- Job: sits between a servo amplifier and the steel panel that carries it, and helps the amplifier's heat into the panel.
- Datum: the middle of the amplifier's base.
- Amplifier: flat base 187 × 108 mm, 1.14 kg, with four M4 threads 12 mm deep at x = ±80, y = ±38.
- Panel: 2 mm steel with clearance holes on the same pattern. M4 × 16 screws come from behind, through panel and plate, into the amplifier.
- Room on the panel: a cable mount begins at x = 115, and an earth stud's washer at y = 61.
- Heat: 60 W at most. Dry cabinet air.
- Quantity: 40 a year.

Heat and screw length settle this plate. Aluminium 5052 conducts well and needs no coating in dry air, so both faces stay bare for contact.

The screws are 16 mm long. Panel and plate take 2 + 3 = 5 mm, which leaves 11 mm in threads 12 mm deep. With a 2 mm plate they would go in the full 12 mm and could bottom before they clamp, so the plate is 3 mm.

It is 108 mm high like the amplifier, but 227 mm wide. That is 20 mm more at each end, and gives the heat 21% more panel to pass into while staying clear of the cable mount. Four 4.5 mm holes match the threads. The outline and holes are laser cut in one go, with 3 mm corner radii.

The part in build123d (millimetres):

```python
"""Amplifier plate. It lies on the panel at z = 0; the amplifier's base, the brief's datum, is at z = 3."""

from build123d import *

UP = (0, 0, 1)
RIGHT = (1, 0, 0)
BACK = (0, 1, 0)
ORIGIN = (0, 0, 0)
CUT = Mode.SUBTRACT
CLEAR = {3: 3.4, 4: 4.5, 5: 5.5, 6: 6.6}
AMP_PLATE = (227, 108, 3)
AMP_SCREWS = [(x, z) for x in (-80, 80) for z in (-38, 38)]


def facing(at, way, across=None):
    """A place whose z points along way."""
    return Location(Plane(origin=at, x_dir=across or (BACK if abs(way[0]) > 0.9 else RIGHT), z_dir=way))


def level(points, z, about=(0, 0)):
    return [(about[0] + x, about[1] + y, z) for x, y in points]


def slab(w, d, r, z0, z1, at=(0, 0), mode=Mode.ADD):
    with BuildSketch(Plane.XY.offset(z0)) as outline:
        with Locations(at):
            RectangleRounded(w, d, r)
    extrude(outline.sketch, amount=z1 - z0, mode=mode)


def boss(d, length, points=(ORIGIN,), way=UP, mode=Mode.ADD):
    with Locations(*[facing(p, way) for p in points]):
        Cylinder(d / 2, length, align=(Align.CENTER, Align.CENTER, Align.MIN), mode=mode)


def drill(d, depth, points=(ORIGIN,), way=UP):
    boss(d, depth, points, way, CUT)


w, h, t = AMP_PLATE
with BuildPart() as p:
    slab(w, h, 3, 0, t)
    drill(CLEAR[4], t, level(AMP_SCREWS, 0))

result = p.part
```
